This part carries the mains electrics of a bench instrument, 0.7 kg in all:
- 12 V supply, 99 × 82 × 30 mm, held from behind by four M3 × 4 screws at 74 × 62; they may enter it by 2 mm at most
- four relays, 60 × 45 × 23, M4 screws 47.6 apart
- interlock relay, 58 × 28 × 28, M4 screws 47.6 apart
- terminal block, 92 × 20 × 20, M4 screws 80 apart

It stands on the cabinet floor between an insulated cold trap and a vacuum chamber. Measured from the insulation, the gap is 56 mm wide; 310 mm of length and 200 of height are free. Two M4 screws come up through the floor 32 mm from the insulation, 220 apart.

Spilt water or ethanol can drip from above and run along the floor. The part must be earthed. It is filled and wired on the bench, then lowered in. We build 300 instruments a year.

The gap is narrow and liquid may come from above and below, so I stand a shallow tray on its edge. Its back carries the units, its upper wall is their roof, and its lower wall stands on the floor. It is 292 × 146 mm and 44 deep.

The walls reach 42 mm out from the mounting face, 12 mm past the supply. The lowest unit hangs 29 mm above the floor.

The sheet is 2 mm DC01 steel. An M3 × 4 screw through it enters the supply by exactly the 2 mm allowed. The tray's back stands 8 mm off the insulation, so the 2.4 mm heads of these screws have room.

M4 would find fewer than three turns in 2 mm, so fourteen 5.4 mm holes take press nuts. A 4 mm hole takes the earth stud. The box is laser cut and folded, and its corners stay open, which saves welding. Only the two upper corners are sealed: there the roof stops 3 mm short of each end wall, and liquid would fall through the slot, 3 mm beside the supply. I fill both slots with neutral-curing silicone sealant (the acetic kind corrodes zinc) over their whole length, from the front edge round the bend to the back, after plating and before the units go in. The bead bridges up to 4.2 mm from edge to edge, so masking tape backs it from inside until it has cured. The model shows the steel alone, without the sealant. Zinc plating resists damp and leaves the metal conductive for the earth.

The model, in FreeCAD:

```python
"""Mains box, drawn lying on its back.

The origin is the middle of the face that carries the units. In the cabinet
y points up and z towards the vacuum chamber: the floor is at y = -73 and the
insulation at z = -10. UP and DOWN below are those of the lying box.
"""

import math

import FreeCAD as App
import Part
from FreeCAD import Vector

T = 2
BOX_L, BOX_H, BOX_D = 292, 146, 42  # holds the mains parts off the floor and under a roof
CLINCH_HOLE = {3: 4.2, 4: 5.4, 5: 6.4}
UP, DOWN, LEFT = Vector(0, 0, 1), Vector(0, 0, -1), Vector(0, 1, 0)

SUPPLY, BLOCK, INTERLOCK = Vector(97, 8, 0), Vector(-85, -30, 0), Vector(5, -30, 0)
RELAYS = [Vector(29 - 47 * i, 30, 0) for i in range(4)]  # motor, pump, wall heat, lamp
STUD = Vector(-30, -52, -T)
SUPPLY_SCREWS = [SUPPLY + Vector(i * 62 / 2, j * 74 / 2, -T) for i in (-1, 1) for j in (-1, 1)]
EAR_SCREWS = [u + Vector(0, y, 3) for u in RELAYS for y in (-23.8, 23.8)]
EAR_SCREWS += [INTERLOCK + Vector(x, 0, 3) for x in (-23.8, 23.8)]
EAR_SCREWS += [BLOCK + Vector(x, 0, 3) for x in (-40, 40)]
BOX_SCREWS = [Vector(x, -BOX_H / 2 - T, 22) for x in (-110, 110)]


def holes(places, d, depth, way):
    return [Part.makeCylinder(d / 2, depth, p, way) for p in places]


def channel(half, reach):
    """Folded sheet about its middle line; the inside radius is one thickness."""
    c = half - 1.5 * T  # centre of the bend
    inside, outside = c + T, c + 2 * T
    k = math.sqrt(0.5)

    def at(x, z):
        return Vector(x, -reach, z)

    def line(a, b):
        return Part.LineSegment(at(*a), at(*b)).toShape()

    def bend(a, m, b):
        return Part.Arc(at(*a), at(*m), at(*b)).toShape()

    section = Part.Wire([
        line((-outside, BOX_D), (-outside, T)),
        bend((-outside, T), (-c - 2 * T * k, T - 2 * T * k), (-c, -T)),
        line((-c, -T), (c, -T)),
        bend((c, -T), (c + 2 * T * k, T - 2 * T * k), (outside, T)),
        line((outside, T), (outside, BOX_D)),
        line((outside, BOX_D), (inside, BOX_D)),
        line((inside, BOX_D), (inside, T)),
        bend((inside, T), (c + T * k, T - T * k), (c, 0)),
        line((c, 0), (-c, 0)),
        bend((-c, 0), (-c - T * k, T - T * k), (-inside, T)),
        line((-inside, T), (-inside, BOX_D)),
        line((-inside, BOX_D), (-outside, BOX_D)),
    ])
    return Part.Face(section).extrude(Vector(0, 2 * reach, 0))


x, y = (BOX_L - T) / 2, (BOX_H - T) / 2
ends = channel(x, y - 2 * T)
sides = channel(y, x - 2 * T).rotated(Vector(0, 0, 0), Vector(0, 0, 1), 90)
box = ends.fuse(sides).removeSplitter()  # silicone sealant fills the two upper corners after plating

cuts = holes(EAR_SCREWS, CLINCH_HOLE[4], 3 + T, DOWN)
cuts += holes(BOX_SCREWS, CLINCH_HOLE[4], 3 + T, LEFT)
cuts += holes(SUPPLY_SCREWS, 3.4, T, UP)
cuts += holes([STUD], 4, T, UP)
box = box.cut(cuts)

result = box
Part.show(result)
```
